- Closes the top of a telephone jack over six punched-down wires. It keeps them seated, leaves their colours readable, and goes on and off by hand.
- Sizes in mm: x from the jack's face, y from its middle, z from the bench.
- It rests on tray walls at z 11.4, x 9.9 to 15.9, 22.8 wide outside. The jack's nose, 14.6 wide and up to z 20.4, ends at x 11.4.
- Wire block, also 22.8 wide: sides level at z 11.4 to x 20.5, with an open well between y ±9.8 ahead of x 19.2, down to z 7.0; towers to z 17.9 up to x 25.0, then a shoulder falling from z 10.0 to 8.1 at x 27.9.
- Wires: 0.85 to 1.05 thick, seat z 12.0, pitch 3.25, leaving rearward. Slots are clear 1.4 wide, from 0.85 to 2.25 either side of x 22.75.
- Catches: two sloped detents, 2.0 wide at y ±3.25, crest x 18.4, z 9.0, on a face at x 19.2.
- Thumb load 100 N. Dry rooms, UL 94 V-0.
- Yearly need: 500,000.

Readable colours call for a clear material, and the catches must flex, so the cap is clear PC V0, injection moulded open side down.

The shell's roof and ends are 1.2 mm thick, its side walls 1.6 mm. Its sides follow the block's outline with a 0.1 mm gap, leaving a window round each end tower. The rear skirt stops at z 13.2, just above the thickest wire.

Twelve pushers, 1.2 mm square, end 1.0 mm above the seat, before and behind each fork. They hold the wires down without touching the contacts.

Two arms carry eyes that engage the detents by 0.7 mm. With about 9.1 mm of free length and a mean thickness of 1.2 mm, the strain is 1.5 x 1.2 x 0.7 / 9.1² = 1.5%, short enough in duration for PC. One slide forms the eyes.

Three ribs stiffen the roof against a thumb. The front two span open space, so they are 1.5 mm deeper in the middle. Flutes and six raised dots give grip.

CAD program (FreeCAD, mm):

```python
"""Cap."""

import FreeCAD as App
import Part
from FreeCAD import Vector
from math import radians, sin, tan

draft = 0.5
wall = 1.2
inner_r = 0.5
play = 0.05
side_gap = 0.1
lean = tan(radians(draft))
front_x, length, width, corner_r = 9.9, 27.9, 22.8, 1.2
inner_w = 19.6                                   # between the side walls
base_z, floor_z, rim_z = 1.2, 5.1, 11.4          # the tray's underside, floor and top edge
slope_x0 = 15.9
slope_x1 = 20.4
nose_w, nose_h, nose_l, nose_z = 14.6, 16.3, 11.4, 4.1  # at its root: the draft leaves 14.4 x 16.1 at the face
nose_top = nose_z + nose_h
pins = range(1, 7)
tower_x0, tower_x1, tower_z, tower_tip = 20.5, 25.0, 17.9, 1.2
shoulder_z0, shoulder_z1, blend_r = 10.0, 8.1, 0.8
slot_pitch = 3.25
seat_z, sill_x = 12.0, 19.2                      # the wires' seat, and the ledge on which the tool trims them
detent_y = slot_pitch
detent_w = 2.0
cap_z0, cap_z1, cap_r, skirt_z = nose_top, 19.4, 2.0, 13.2
rib_xs, rib_t, rib_h = (13.0, 15.9, 18.8), 1.1, 1.2
rib_belly = 1.5
dot_rows, dot_x, dot_step, dot_pitch, dot_r, dot_h = 3, 22.0, 1.7, 2.7, 1.3, 0.3
flutes, flute_pitch, flute_w, flute_depth, flute_reach = 7, 2.8, 0.8, 0.15, 1.3
leg_z, notch_x, notch_w, window_lead = 8.6, nose_l + 0.1, nose_w + 0.3, 0.5
pusher_w, pusher_pitch, wire_d = 1.2, 3.1, 1.0
arm_t, arm_w, arm_z, eye_z, eye_h = 1.1, 4.2, 7.2, 8.35, 2.3
fork_x = (tower_x0 + tower_x1) / 2


def cap_top(x):
    return cap_z0 + (cap_z1 - cap_z0) * (x - front_x) / (length - front_x)


def both_sides(half, middle=0):
    """A symmetric outline from the points of its right half."""
    return [(middle + u, v) for u, v in half] + [(middle - u, v) for u, v in reversed(half)]


def trapezoid(across, top):
    """The drafted cross-section from the tray's underside up to a height."""
    return both_sides([(across / 2, base_z), (across / 2 - lean * (top - base_z), top)])


def spread(count, pitch):
    """Evenly spaced positions, centred on zero."""
    return [(i - (count - 1) / 2) * pitch for i in range(count)]


def extrude_y(points, half):
    """An outline of x and z, extruded to both sides of the middle."""
    outline = Part.makePolygon([Vector(x, -half, z) for x, z in points + points[:1]])
    return Part.Face(outline).extrude(Vector(0, 2 * half, 0))


def extrude_x(points, x):
    """An outline of y and z, extruded backwards from x."""
    outline = Part.makePolygon([Vector(x, y, z) for y, z in points + points[:1]])
    return Part.Face(outline).extrude(Vector(length, 0, 0))


def rectangle(along, across, z):
    x, y = along / 2, across / 2
    return Part.makePolygon([
        Vector(-x, -y, z), Vector(x, -y, z), Vector(x, y, z), Vector(-x, y, z), Vector(-x, -y, z),
    ])


def drafted(along, across, height):
    """A block standing on the origin, which the draft widens towards its top."""
    grow = 2 * lean * height
    return Part.makeLoft([rectangle(along, across, 0), rectangle(along + grow, across + grow, height)], True)


def block_side():
    """The block seen from the side: cheek, tower and shoulder."""
    slant = lean * (tower_z - tower_tip - shoulder_z0)
    points = [
        (slope_x1 + play, floor_z), (length, floor_z), (length, shoulder_z1), (tower_x1, shoulder_z0),
        (tower_x1 - slant, tower_z - tower_tip), (tower_x1 - tower_tip, tower_z), (tower_x0 + tower_tip, tower_z),
        (tower_x0 + slant, tower_z - tower_tip), (tower_x0, rim_z), (slope_x0 + play, rim_z),
    ]
    points = [Vector(x, -width, z) for x, z in points]
    curves = []
    start = points[-1]
    for i, p in enumerate(points):
        if p.z > floor_z + 1 and abs(p.z - rim_z) > 0.1:
            back = (points[i - 1] - p).normalize()
            ahead = (points[i + 1] - p).normalize()
            half = back.getAngle(ahead) / 2
            arc_start = p + back * (blend_r / tan(half))
            arc_middle = p + (back + ahead).normalize() * (blend_r / sin(half) - blend_r)
            arc_end = p + ahead * (blend_r / tan(half))
            curves += [Part.LineSegment(start, arc_start), Part.Arc(arc_start, arc_middle, arc_end)]
            start = arc_end
        else:
            curves.append(Part.LineSegment(start, p))
            start = p
    return Part.Face(Part.Wire([c.toShape() for c in curves]))


def body_form(inset=0, across=width):
    """The drafted form that tray, block and cap share; inset, it is the room inside the cap."""
    x0, x1 = front_x + inset, length - inset
    section = extrude_x(trapezoid(across, base_z + cap_z0), 0)
    form = extrude_y([
        (x0, base_z), (x1, base_z), (x1 - lean * (cap_z1 - base_z), cap_top(x1) - inset),
        (x0 + lean * (cap_z0 - base_z), cap_top(x0) - inset),
    ], width)
    edges = [e for e in form.Edges if abs(e.CenterOfMass.y) < 1 and e.CenterOfMass.z > base_z + 1]
    form = form.makeFillet(cap_r - inset, edges).common(section)
    edges = [e for e in form.Edges if abs(e.CenterOfMass.y) > 1 and e.CenterOfMass.z > base_z + 1]
    return form.makeFillet(max(corner_r - inset, inner_r), edges)


# Shell on the tray's rim, with a window round each end tower and a leg behind it
block = block_side().makeOffset2D(side_gap).extrude(Vector(0, 2 * width, 0))
cap = extrude_y([
    (front_x, rim_z), (fork_x, rim_z), (fork_x, leg_z),
    (length, leg_z), (length, cap_z0), (front_x, cap_z0),
], width).cut(block)
window_edge = min(cap.Edges, key=lambda e: (e.CenterOfMass - Vector(tower_x0, 0, rim_z)).Length)
cap = cap.makeChamfer(window_lead, [window_edge])
cap = cap.common(body_form()).cut(body_form(wall, inner_w))
# the wires pass under the skirt
cap = cap.cut(extrude_x(trapezoid(inner_w, skirt_z), tower_x1))
# the front closes round the nose
cap = cap.cut(drafted(notch_x, notch_w, nose_h).translated(Vector(notch_x / 2, 0, rim_z)))

# Seven shallow flutes up the skirt, and six grip dots in a triangle
flute = drafted(2 * flute_reach, flute_w, cap_z0 - skirt_z)
cap = cap.cut(
    Part.makeCompound([flute.translated(Vector(length, y, skirt_z)) for y in spread(flutes, flute_pitch)])
    .cut(body_form(flute_depth))
)
for row in range(dot_rows):
    x = dot_x + row * dot_step
    cap = cap.fuse([
        Part.makeSphere(dot_r, Vector(x, y, cap_top(x) + dot_h - dot_r), Vector(0, 0, 1), 30, 90, 360)
        for y in spread(dot_rows - row, dot_pitch)
    ])

# Three ribs across the roof
for x in rib_xs:
    z = cap_top(x) - wall
    cap = cap.fuse(extrude_y(both_sides([(rib_t / 2, z - rib_h), (rib_t / 2 + 0.03, z + 0.2)], x), inner_w / 2))
for x in rib_xs[:2]:  # the two that span the open well are deeper in the middle
    belly = Part.makeLoft(
        [rectangle(rib_t - 0.05, inner_w / 3, -rib_belly), rectangle(rib_t, inner_w, 0)], True, True
    )
    cap = cap.fuse(belly.translated(Vector(x, 0, cap_top(x) - wall - rib_h)))

# A wire pusher before and behind each fork
roof_z = cap_top(fork_x) - wall / 2
pusher = drafted(pusher_w, pusher_w, roof_z - seat_z - wire_d)
cap = cap.fuse([
    pusher.translated(Vector(fork_x + x, y, seat_z + wire_d))
    for x in spread(2, pusher_pitch)
    for y in spread(len(pins), slot_pitch)
])

# Two arms whose eyes click over the block's detents
arm = drafted(arm_t, arm_w, roof_z - arm_z)
cap = cap.fuse([
    arm.translated(Vector(sill_x - side_gap - arm_t / 2, y, arm_z)) for y in spread(2, 2 * detent_y)
])
eye_w = detent_w + 2 * side_gap
cap = cap.cut([
    Part.makeBox(2 * arm_t, eye_w, eye_h, Vector(sill_x - 2 * arm_t, y - eye_w / 2, eye_z))
    for y in spread(2, 2 * detent_y)
])

result = cap.removeSplitter()
Part.show(result)
```
